Two of these cross the suction mouth of a floor robot and keep leads and rug fringes out of its roller. Heights are from the floor, distances from the roller's axis.

- Front bar of the mouth: a vertical hole of 1.05 mm, 22.3 mm ahead of the axis; the bar's upper side there is about 8.5 mm high and can be reached before the guard is fitted.
- Rear bar: a rubber scraper lies under it, with its underside 8 mm high, and a screwed strip below that can hold something there. The mouth's edge is 15.2 mm behind the axis. There the scraper's lip hangs down to the floor; at each crossing it has a slot 1.2 mm wide, and the strip's top has a groove as wide and 1 mm deep, which ends 20.8 mm behind the axis.
- The roller is notched at each crossing; what turns there stays above 5.2 mm.
- Hard sills are carried by runners 3.7 mm above the floor. The piece may touch first, but must spring back.
- Water, grit and hair; air must pass freely.
- 120,000 a year.

A thin round wire blocks little air and lets hair slide off. Stainless wire, 0.9 mm thick, fits the 1.05 mm hole and doesn't rust on wet floors.

It is bent like a staple, with legs 38 mm apart. The straight middle runs 3.7 mm above the floor, so its top at 4.15 mm stays 1 mm clear of the roller's notch. The rear leg ends in a foot, 4.6 mm long, which the strip holds under the scraper. The front leg passes up through the hole, and its tip is folded over by 2.2 mm. No separate fastener is needed.

The wire's underside, at 3.25 mm, meets a sill 0.45 mm before the runners do. Bent by that much at mid span, it sees 12 × 193,000 × 0.45 × 0.45 / 38² = 325 MPa if its ends turn freely, and twice that if they are held rigid. Soft wire would stay bent, so it has to be hard-drawn.

CAD program (CadQuery, mm):

```python
"""Guard wire. Its foot lies on top of the scraper's clamp; its tip passes through the front bar and is folded over.

z is the height from the floor; y points to the rear, and the roller's axis lies at y = 33.5.
"""

import math
import cadquery as cq

BELLY = 10
GUARD_Z = 4.2
MOUTH = (-70, 72.6, 13, 48.7)
WIRE_D = 0.9
WIRE_Y = (11.2, MOUTH[3] + 0.5)
BAR_Z = 9
WIRE_Z, WIRE_BEND = GUARD_Z - WIRE_D / 2 - 0.05, 1
WIRE_TIP, WIRE_TIP_Z, WIRE_FOOT, WIRE_FOOT_Z = 2.2, BELLY - 0.8, 4.6, BAR_Z - 1.5
WIRE_LEG = WIRE_TIP_Z + WIRE_TIP - (2 - math.pi / 2) * WIRE_BEND
folded = True

y0, y1 = WIRE_Y
path = (
    cq.Workplane("YZ")
    .moveTo(y1 + WIRE_FOOT, WIRE_FOOT_Z)
    .lineTo(y1 + WIRE_BEND, WIRE_FOOT_Z)
    .tangentArcPoint((-WIRE_BEND, -WIRE_BEND))
    .lineTo(y1, WIRE_Z + WIRE_BEND)
    .tangentArcPoint((-WIRE_BEND, -WIRE_BEND))
    .lineTo(y0 + WIRE_BEND, WIRE_Z)
    .tangentArcPoint((-WIRE_BEND, WIRE_BEND))
)
if folded:
    path = (
        path.lineTo(y0, WIRE_TIP_Z - WIRE_BEND)
        .tangentArcPoint((WIRE_BEND, WIRE_BEND))
        .lineTo(y0 + WIRE_TIP, WIRE_TIP_Z)
    )
else:
    path = path.lineTo(y0, WIRE_LEG)

wire = (
    cq.Workplane("XZ", origin=(0, y1 + WIRE_FOOT, WIRE_FOOT_Z))
    .circle(WIRE_D / 2)
    .sweep(path.wire())
)

result = wire
```
